We need the rigid back of the cart's contact bumper. In front it takes a tape switch, 474 x 14 mm, and a hollow rubber profile 25 mm high, both glued on. At the back it lies on the body's end wall. This is flat to 220 mm each side of the centre and then curves away at a 30 mm radius; the bumper has to protect out to about 245 mm.

A steel bar behind the wall has four 5.5 mm holes at ±70 and ±200 mm, reached only from inside; wall and bar are 4.5 mm thick together. The switch's lead leaves its back 35 mm from the centre, through an 8 mm boss 6 mm deep, with a plug that needs a 12 mm hole. Worst knock: 2.9 kN at one end. Two per cart, 300 a year.

A straight bar of 6061-T6, 490 x 25 x 12 mm, is sawn from flat stock, so its glue face needs no machining.

The ends decide the thickness. The last 25 mm have no wall behind them, so 2.9 kN at the tip gives 72 N m. At 12 mm thick the stress is about 120 MPa. An 8 mm bar would see about 270 MPa, which is about its yield strength.

Four M5 threads go right through at ±70 and ±200 mm. The screws come from inside the body; with 16 mm screws, 11.5 mm engages and nothing touches the switch. One 12 mm hole, 35 mm off centre, passes the plug and then houses the boss. It leaves 6.5 mm of metal above and below.

The model, in build123d:

```python
"""Bumper carrier."""

from build123d import *

BUMPER_L = 490
BUMPER_H = 25
CARRIER_T = 12
BUMPER_SCREWS = (-200, -70, 70, 200)
BUMPER_LEAD_X = 35
PLUG_HOLE = 12
LOW = (Align.CENTER, Align.CENTER, Align.MIN)
CUT = Mode.SUBTRACT


def rounds(points, d, z0, z1, mode=Mode.ADD, plane=Plane.XY):
    """Cylinders square to a plane, from z0 to z1: bosses, or with CUT, holes."""
    with Locations(*[plane.location * Pos(x, y, (z0 + z1) / 2) for x, y in points]):
        Cylinder(d / 2, abs(z1 - z0), mode=mode)


with BuildPart() as carrier:
    Box(BUMPER_L, BUMPER_H, CARRIER_T, align=LOW)
    rounds([(x, 0) for x in BUMPER_SCREWS], 5, 0, CARRIER_T, CUT)
    rounds([(BUMPER_LEAD_X, 0)], PLUG_HOLE, 0, CARRIER_T, CUT)

result = carrier.part
```
